We need the intake of a pool cleaner: the part under the chassis that gathers dirt across the full width and leads about 10 m³/h into a throat. Datum: pool floor, mid-width, y rearward.

The chassis underside is flat at z = 26. It has a recess over x ±75, y 11 to 83, with the throat in its roof. Pilots for 3.5 mm screws are at (±86, 20) and (±112, 52). The side plates are open from y = 59 to 98, and their outer faces are at x = ±160. Stay 7 mm off the floor.

You also carry a drain flap ahead of you. Its 4 mm pin lies at y = -3, z = 23.8 and ends at x = ±79; the flap itself ends at ±74.4. Its heel, 2 mm thick, reaches 11.4 mm from the pin's axis and needs a stop at about 70° open. A spring on its stub, which ends at x = 29.5, must not slip off. Dragged over the pool's edge, the part may take 210 N. 20,000 a year.

The part is a tray that the chassis closes from above, so one straight pull moulds it in ABS. Its rim bears on the chassis underside, which takes an upward push of 210 N in compression; the screws carry only the friction along the edge.

The floor lies at z = 9 and is 2.8 mm thick. Six slots of 44 x 14.5 mm give 3,800 mm²; 2.8 l/s then enters at about 0.7 m/s, and less once the open ends at x = ±156 help. A duct 156 mm wide runs forward from the slots under the throat.

Four ears, 3.4 mm thick, take the screws. Two lugs have 4.4 mm grooves, open at the top: the flap's pin drops in and the chassis shuts it in, with no extra fastener. The duct's front wall at y = 8 is the heel's stop. A small finger, 0.7 mm beyond the stub's end, keeps the spring on.

CAD program (CadQuery, mm):

```python
"""Suction bar. A tray under the chassis: a slot across the whole width, open at both ends, and a duct to the throat."""

import math
import cadquery as cq

DRAFT = 1.0
SHUT_OFF = 4.0  # the lean of a window's edges, where cavity and core shut on each other
WALL = 3.4  # the screws' ears
THIN = 2.8  # the tray's walls and floor
ROOT_R = 1.0  # inside corners along the tray's floor
CLEAR = {2.9: 3.3, 3.5: 3.9, 4.2: 4.6}
FLOOR_Z = 26
BAR_Y = (60, 86)
BAR_Z = 9
BAR_X = 156
DUCT_X = 78
DUCT_Y = 8
BAR_SCREWS = [(s * x, y) for s in (-1, 1) for x, y in ((86, 20), (112, 52))]
FLAP_Y = -3
FLAP_Z = FLOOR_Z - 2.2
FLAP_PIN = 4
SPRING_X = 24


def tan(degrees):
    return math.tan(math.radians(degrees))


def slab(x0, x1, y0, y1, z0, z1, draft):
    """A block from z0 to z1; it narrows by draft on the way, a negative draft widens it."""
    lean = 2 * abs(z1 - z0) * tan(draft)
    return (
        cq.Workplane(origin=((x0 + x1) / 2, (y0 + y1) / 2, z0))
        .rect(x1 - x0, y1 - y0)
        .workplane(offset=z1 - z0)
        .rect(x1 - x0 - lean, y1 - y0 - lean)
        .loft(ruled=True)
    )


def both(shape):
    return shape.union(shape.mirror("YZ"))


def bar_plan(z, corner=3, inset=0.0):
    """The tray's outline at height z, moved inward by inset."""
    duct, end = DUCT_X - inset, BAR_X + 5 - inset
    half = [(duct, DUCT_Y + inset), (duct, BAR_Y[0] + inset), (end, BAR_Y[0] + inset), (end, BAR_Y[1] - inset)]
    points = half + [(-x, y) for x, y in half[::-1]]
    return (
        cq.Sketch()
        .polygon(points + points[:1])
        .vertices("not(<X or >X or <Y or >Y)")
        .fillet(3 + inset)
        .reset()
        .vertices("<Y")
        .fillet(corner - inset)
        .reset()
        .moved(cq.Location((0, 0, z)))
    )


def bar_prism(start, end, corner=3, inset=0.0):
    """The tray's outline carried from start to end; it narrows by DRAFT on the way."""
    narrowed = inset + abs(end - start) * tan(DRAFT)
    return (
        cq.Workplane()
        .placeSketch(bar_plan(start, corner, inset), bar_plan(end, corner, narrowed))
        .loft(ruled=True)
    )


def bar_ends():
    return both(slab(BAR_X, BAR_X + 20, 0, 100, FLOOR_Z + 1, BAR_Z - 1, -SHUT_OFF))


def flap_lugs():
    return both(slab(DUCT_X - 3.2, DUCT_X - 0.2, FLAP_Y - 5.5, DUCT_Y + 2, FLOOR_Z, FLOOR_Z - 8, SHUT_OFF))


room = bar_prism(FLOOR_Z + 1, BAR_Z + THIN, 1.5 * THIN, THIN).faces("<Z").edges().fillet(ROOT_R)
windows = (
    cq.Workplane(origin=(0, (BAR_Y[0] + 6 + BAR_Y[1] - 5.5) / 2, BAR_Z - 1))
    .rarray(50, 1, 6, 1)
    .rect(44, BAR_Y[1] - BAR_Y[0] - 11.5)
    .extrude(THIN + 1.5)
    .edges("|Z")
    .fillet(3)
)
bar = bar_prism(FLOOR_Z, BAR_Z).cut(room).cut(bar_ends()).cut(windows)

for x, y in BAR_SCREWS:
    s = math.copysign(1, x)
    if y < 40:
        ear = cq.Workplane(origin=(x - s * 1.5, y, FLOOR_Z - WALL)).rect(15, 12)
    else:
        ear = cq.Workplane(origin=(x, y + 1.5, FLOOR_Z - WALL)).rect(12, 15)
    bar = bar.union(ear.extrude(WALL).edges("|Z").fillet(2))
bar = bar.cut(
    cq.Workplane(origin=(0, 0, FLOOR_Z)).pushPoints(BAR_SCREWS).circle(CLEAR[3.5] / 2).extrude(-WALL)
)

# lugs for the drain flap
bar = bar.union(flap_lugs())
r = FLAP_PIN / 2 + 0.2
pin = cq.Workplane("YZ", origin=(-DUCT_X, FLAP_Y, FLAP_Z)).circle(r).extrude(2 * DUCT_X)
slot = cq.Workplane(origin=(0, FLAP_Y, FLAP_Z)).rect(2 * DUCT_X, 2 * r).extrude(FLOOR_Z + 1 - FLAP_Z)
bar = bar.cut(pin).cut(slot)

# the finger that keeps the flap's spring on its stub
bar = bar.union(slab(SPRING_X + 6.2, SPRING_X + 8.4, FLAP_Y - 1.4, DUCT_Y + 2, FLOOR_Z, FLAP_Z - 1.8, DRAFT))

result = bar
```
